A child carries this 250 g toy by a handle on top of its head, with a finger or two, and may also chew or yank it. Toy rules ask for 90 N straight up.

Take the top of the crown, on the centre line, as datum. The crown is a dome 2 thick that has fallen by 2 at 20 mm to either side. The head is made of a front and a rear half that meet in the plane of the handle, so your part can be laid in before they close. The halves' openings will follow whatever passes through them, with 0.1 clearance. Underneath, ribs at 5 mm either side of the centre give a level support 5.5 below the datum, with 12.2 between their front and rear upstands. The toy may be 23 mm taller than its crown. Nothing hard or sharp, please. Yearly need: 50,000.

Something that is chewed, and that the toy may land on, should be soft, so I choose silicone, pressed between two mould halves that meet in the plane of the ring.

The ring is 30 across outside with a round cord of 5.6, leaving a hole of 18.8 for small fingers. At 90 N its two legs share 2 x 24.6 mm², which gives 1.8 MPa, modest for silicone.

Holding it is harder than its strength. The legs curve inward through the crown and join a foot 32 long and 12 wide, which reaches about 3 mm past the openings on every side. The foot's top follows the inside of the dome, so it bears over its whole face, and its flat underside lies on the ribs. Since the material is soft, the foot could still fold and creep out under a long pull. That needs testing.

The part in FreeCAD (millimetres):

```python
"""Carry loop. The datum, the top of the crown, is at z = 167; the head's halves meet at y = 0."""

import FreeCAD as App
import Part
from FreeCAD import Vector

SIDES = (1, -1)
WALL = 2.0
HEAD = [(0, 167), (20, 165), (40, 157), (55, 141.5), (63, 122), (65, 103), (62, 83), (53.5, 67), (34, 55), (0, 50)]
HEAD_WIDTH, HEAD_DEPTH = 130, 100
LOOP_Z, LOOP_R, LOOP_CORD, LOOP_LEG_R = 175, 12.2, 2.8, 24
LOOP_FOOT = (32, 12)
LOOP_FOOT_Z = 161.5


def spline(points):
    curve = Part.BSplineCurve()
    curve.interpolate(Points=points, InitialTangent=Vector(1, 0, 0), FinalTangent=Vector(-1, 0, 0))
    return curve.toShape()


def head(inset):
    line = spline([Vector(r, 0, z) for r, z in HEAD])
    top = Vector(0, 0, HEAD[0][1] - inset)
    bottom = Vector(0, 0, HEAD[-1][1] + inset)
    points = [top]
    for k in range(1, 24):
        u = line.getParameterByLength(line.Length * k / 24)
        points.append(line.valueAt(u) + line.tangentAt(u).cross(Vector(0, -inset, 0)))
    points.append(bottom)
    profile = Part.Face(Part.Wire([spline(points), Part.makeLine(bottom, top)]))
    half = profile.revolve(Vector(0, 0, 0), Vector(0, 0, -1), 180)
    dome = half.fuse(half.mirror(Vector(0, 0, 0), Vector(0, 1, 0)))
    flatten = App.Matrix()
    flatten.scale(1, (HEAD_DEPTH - 2 * inset) / (HEAD_WIDTH - 2 * inset), 1)
    return dome.transformGeometry(flatten)


def loop_cord(r):
    def section(x):
        return Part.Face(Part.Wire(Part.makeCircle(r, Vector(x, 0, LOOP_Z))))

    arch = section(LOOP_R).revolve(Vector(0, 0, LOOP_Z), Vector(0, -1, 0), 180)
    legs = []
    for s in SIDES:
        centre = Vector(s * (LOOP_R - LOOP_LEG_R), 0, LOOP_Z)
        legs.append(section(s * LOOP_R).revolve(centre, Vector(0, s, 0), 45))
    below = Part.makeBox(80, 40, 20, Vector(-40, -20, LOOP_FOOT_Z + 1 - 20))
    return arch.multiFuse(legs).cut(below)


crown = head(WALL)

# the foot lies under the crown
length, width = LOOP_FOOT
foot = Part.makeBox(length, width, 6, Vector(-length / 2, -width / 2, LOOP_FOOT_Z))
foot = foot.makeFillet(2, [e for e in foot.Edges if e.BoundBox.ZLength > 5])
loop = foot.common(crown).fuse(loop_cord(LOOP_CORD))

result = loop
Part.show(result)
```
